Fingers must not reach the metal of a 300 V lab socket, and this part keeps them off. It goes round a brass contact and stands in a well in an ABS panel.

All heights are from the well's floor. The contact is a 4.8 mm tube up to 23, with a 4.4 mm mouth. It has a groove 3.8 mm across from 0.7 to 2.0, with a knurl above. The well is 8.4 mm wide and opens at 28.2. Its lowest 4 mm narrow to a hexagonal pocket, 7.2 across flats. The lead's plug has a 4 mm pin, and a ring-shaped shroud that slides over a 6.4 mm post and inside the well.

It must hold the contact against 20 N either way, and against the torque of tightening a nut on its tail. Keep at least 2.5 mm from opening to metal. We use 32,000 a year.

The contact's groove and knurl invite moulding straight onto it: the plastic fills both, and nothing has to be pressed or glued. Flame-retardant nylon 6 is tough enough for the post's wall of 0.6 to 0.8 mm, which thins to 0.25 at the tip.

The foot is a hexagon, 7 across flats and 4 high, with 0.1 mm of play in its pocket. It passes the nut's torque to the panel and bears on the well's floor when a plug pushes. In the groove, 20 N gives about 3 MPa.

Above the foot the post is 6.4 mm across, narrowing by half a degree a side. That is draft for the mould, and it frees the shroud as it slides on.

The post runs to 26, a lip 3 mm beyond the brass. Inside, the lip widens from 4.4 to 5 mm to guide the pin. Outside, it is bevelled to 5.5 mm so that the shroud finds it. The tip stays 2.2 mm below the well's opening.

The part in OpenSCAD (millimetres):

```openscad
// Socket sleeve. Moulded on the contact: a finger stays 3 mm from the metal, and the plug's shroud slides over it. The foot takes the nut's torque.

$fn = 96;

SLEEVE_D = 6.4;
SLEEVE_TIP = 5.5;
SLEEVE_MOUTH = 5;
TAPER = 0.5;
BORE_MOUTH = 4.4;
BORE_DEPTH = 19;
TUBE_D = 4.8;
// the sleeve's foot, and the groove that it is moulded into
HEX_FLATS = 7;
HEX_H = 4;
LOCK_D = 3.8;
LOCK_Z = 2;
SLEEVE_LIP = 3;
TUBE_L = HEX_H + BORE_DEPTH;
RELIEF = 1.3;
HEX_DRAFT = 1;
TIP_ANGLE = 20;
length = TUBE_L + SLEEVE_LIP;
eps = 0.01;

// The hexagonal foot, narrowing downward.
module foot() {
    cylinder(h = HEX_H,
             r1 = (HEX_FLATS / 2 - HEX_H * tan(HEX_DRAFT)) / cos(30),
             r2 = HEX_FLATS / 2 / cos(30),
             $fn = 6);
}

// The tapered outside, with a steeper cone at the tip.
module barrel() {
    end_r = SLEEVE_D / 2 - (length - HEX_H) * tan(TAPER);
    tip_h = (end_r - SLEEVE_TIP / 2) / (tan(TIP_ANGLE) - tan(TAPER));
    rotate_extrude()
        polygon([
            [0, HEX_H - eps],
            [SLEEVE_D / 2, HEX_H - eps],
            [SLEEVE_D / 2, HEX_H],
            [end_r + tip_h * tan(TAPER), length - tip_h],
            [SLEEVE_TIP / 2, length],
            [0, length]
        ]);
}

// The contact's outside, and the flared mouth above it.
module bore() {
    // A knurl above the groove keeps it from turning in the sleeve; it is drawn plain
    rotate_extrude()
        polygon([
            [0, -eps],
            [TUBE_D / 2, -eps],
            [TUBE_D / 2, LOCK_Z - RELIEF],
            [LOCK_D / 2, LOCK_Z - RELIEF],
            [LOCK_D / 2, LOCK_Z],
            [TUBE_D / 2, LOCK_Z],
            [TUBE_D / 2, TUBE_L],
            [BORE_MOUTH / 2, TUBE_L],
            [SLEEVE_MOUTH / 2, length],
            [SLEEVE_MOUTH / 2, length + eps],
            [0, length + eps]
        ]);
}

difference() {
    union() {
        foot();
        barrel();
    }
    bore();
}
```
